Design the plate that carries twelve open microtubes in a hand-held rack, keeps them in when it is turned over to pour, and lets a pipette in from above. With the centre of its underside as datum, the tubes come from below at x = ±9.5, ±28.5 and ±47.5, y = ±13.5, each with a 10 mm neck 5 mm long, an 11 x 1.5 mm round right-hand thread, a 9.4 mm lip, an 8.4 mm bore and a 13 mm collar; four steel legs with 6.47 mm roots, 7 mm long, chamfered 0.3 mm at the end and with a glue groove 1.5 mm wide round the middle, stand at x = ±64, y = ±20, and two 3 x 3 mm magnets at x = ±64, y = 0 have their lower faces at z = 0.5. A 50 N sideways knock may hit a leg 52 mm below the plate, 70% ethanol runs over it briefly, it rests on a 142 x 52 mm stand either way round, so port 1 must be recognisable, and 400 are needed a year.

Ethanol and a knock at the leg roots decide the material: polycarbonate, where acrylic would craze. It is milled from sheet and polished.

Each port works as a screw cap with a hole. The neck enters a 10.4 mm bore until its lip meets a seat 4.5 mm up, which keeps the collar 0.5 mm clear. The thread groove is flat-bottomed and milled, since a tap can't cut close to that seat. Above it, an 8.4 mm throat continues the tube's bore, and a 12 mm countersink guides the pipette.

At 8 mm thick, the plate holds blind sockets 7 mm deep under a 1 mm floor. The knock presses the socket's edge with 50/(6.5 × 7) × (1 + 6 × 55.5/7) = 53 MPa, nearer 58 MPa as the root is grooved for glue and chamfered at its end, against about 80 MPa in bearing; a local set is still possible.

Four scallops in each long edge give the fingers a grip, and a 2 mm dimple marks port 1.

The model, in build123d:

```python
"""Tube plate."""

from build123d import *

WIDTH = 52  # of stand and plate
COLUMNS, PITCH, ROW_PITCH = 6, 19, 27
LEG_PITCH_X, LEG_PITCH_Y = 128, 40
SCALLOPS, SCALLOP_PITCH, SCALLOP_R, SCALLOP_DEPTH, SCALLOP_BLEND = 4, 22.5, 12, 4, 5  # finger grips
GLUE_PLAY = 0.1  # on the diameter of each magnet's seat
CATCH_D = 3
CATCH_SEAT = 3.5
LEG_D = 6.5
SOCKET_DEPTH = 7
SOCKET_R = 0.3
TUBE_BORE = 8.4
NECK_D = 10
NECK_L = 5
THREAD_D = 11
THREAD_PITCH = 1.5
PLATE_L, PLATE_T, PLATE_CORNER_R, PLATE_EDGE_R = 144, 8, 1.5, 1
CAP_PLAY = 0.4
PORT_D, GROOVE_D, ENTRY_D, THROAT_D, MOUTH_D = NECK_D + CAP_PLAY, THREAD_D + CAP_PLAY, 11.6, TUBE_BORE, 12
SEAT_Z = NECK_L - 0.5  # the lip seals on this shoulder while the collar is still clear, and the thread stays dry
GROOVE_W, GROOVE_FLARE, GROOVE_END_D = 0.8, 0.09, 6  # a flat-bottomed groove takes the round thread
GROOVE_TOP, GROOVE_TURNS = SEAT_Z - 0.5, 3
MARK_D, MARK_OFFSET = 2, (-9, -3)
COLUMN_X = [(i - (COLUMNS - 1) / 2) * PITCH for i in range(COLUMNS)]
PORTS = [(x, side * ROW_PITCH / 2) for side in (-1, 1) for x in COLUMN_X]
LEGS = [(i * LEG_PITCH_X / 2, j * LEG_PITCH_Y / 2) for i in (-1, 1) for j in (-1, 1)]
CATCHES = [(i * LEG_PITCH_X / 2, 0) for i in (-1, 1)]
MARK_AT = (PORTS[0][0] + MARK_OFFSET[0], PORTS[0][1] + MARK_OFFSET[1])
UP = (Align.CENTER, Align.CENTER, Align.MIN)


def scalloped_outline(length, corner):
    """Plan of the plate."""
    with BuildSketch() as plan:
        RectangleRounded(length, WIDTH, corner)
        with GridLocations(SCALLOP_PITCH, WIDTH + 2 * (SCALLOP_R - SCALLOP_DEPTH), SCALLOPS, 2):
            Circle(SCALLOP_R, mode=Mode.SUBTRACT)
        reach = SCALLOPS * SCALLOP_PITCH / 2
        fillet(plan.vertices().filter_by_position(Axis.X, -reach, reach), SCALLOP_BLEND)
    return plan.sketch


def thread_turns(section, top, count):
    """Right-hand turns of a section, the last of which ends on +X at the height top."""
    turn = Solid.sweep(section.face(), Edge.make_helix(THREAD_PITCH, THREAD_PITCH, THREAD_D / 2), is_frenet=True)
    return [Pos(Z=top - n * THREAD_PITCH) * turn for n in range(1, count + 1)]


def port():
    """The hollow of one port: lead-in, thread, seat, throat and mouth."""
    root, crest = GROOVE_W / 2, GROOVE_W / 2 + GROOVE_FLARE
    with BuildSketch(Plane.XZ) as groove:
        Polygon((NECK_D / 2, -crest), (GROOVE_D / 2, -root), (GROOVE_D / 2, root), (NECK_D / 2, crest), align=None)
    with BuildPart() as hollow:
        with BuildSketch(Plane.XZ):
            Polygon((0, 0), (ENTRY_D / 2, 0), (PORT_D / 2, (ENTRY_D - PORT_D) / 2), (PORT_D / 2, SEAT_Z), (THROAT_D / 2, SEAT_Z),
                    (THROAT_D / 2, PLATE_T - (MOUTH_D - THROAT_D) / 2), (MOUTH_D / 2, PLATE_T), (0, PLATE_T), align=None)
        revolve(axis=Axis.Z)
        for turn in thread_turns(groove.sketch, GROOVE_TOP, GROOVE_TURNS):
            add(turn)
        with Locations(((GROOVE_D - GROOVE_END_D) / 2, 0, GROOVE_TOP)):  # the groove's round end
            Cylinder(GROOVE_END_D / 2 - 0.02, GROOVE_W - 0.02)
    return hollow.part


ports = [Pos(x, y) * port() for x, y in PORTS]  # each takes the 11 x 1.5 neck of a screw-cap microtube from below
with BuildPart() as plate:
    extrude(scalloped_outline(PLATE_L, PLATE_CORNER_R), PLATE_T)
    fillet(plate.edges().filter_by(Plane.XY), PLATE_EDGE_R)
    with BuildSketch(Plane.XZ):  # fully rounded ends
        with Locations((0, PLATE_T / 2)):
            SlotOverall(PLATE_L, PLATE_T)
    extrude(amount=WIDTH, both=True, mode=Mode.INTERSECT)
    add(ports, mode=Mode.SUBTRACT)
    with Locations(*LEGS):
        Cylinder(LEG_D / 2, SOCKET_DEPTH, align=UP, mode=Mode.SUBTRACT)
    floors = plate.faces(Select.LAST).filter_by(Plane.XY).filter_by_position(Axis.Z, SOCKET_DEPTH - SOCKET_R, SOCKET_DEPTH + SOCKET_R)
    fillet(floors.edges(), SOCKET_R)
    with Locations((*MARK_AT, PLATE_T - MARK_D / 2)):
        Cone(0, MARK_D / 2, MARK_D / 2, align=UP, mode=Mode.SUBTRACT)
    with Locations(*CATCHES):
        Cylinder((CATCH_D + GLUE_PLAY) / 2, CATCH_SEAT, align=UP, mode=Mode.SUBTRACT)

result = plate.part
```
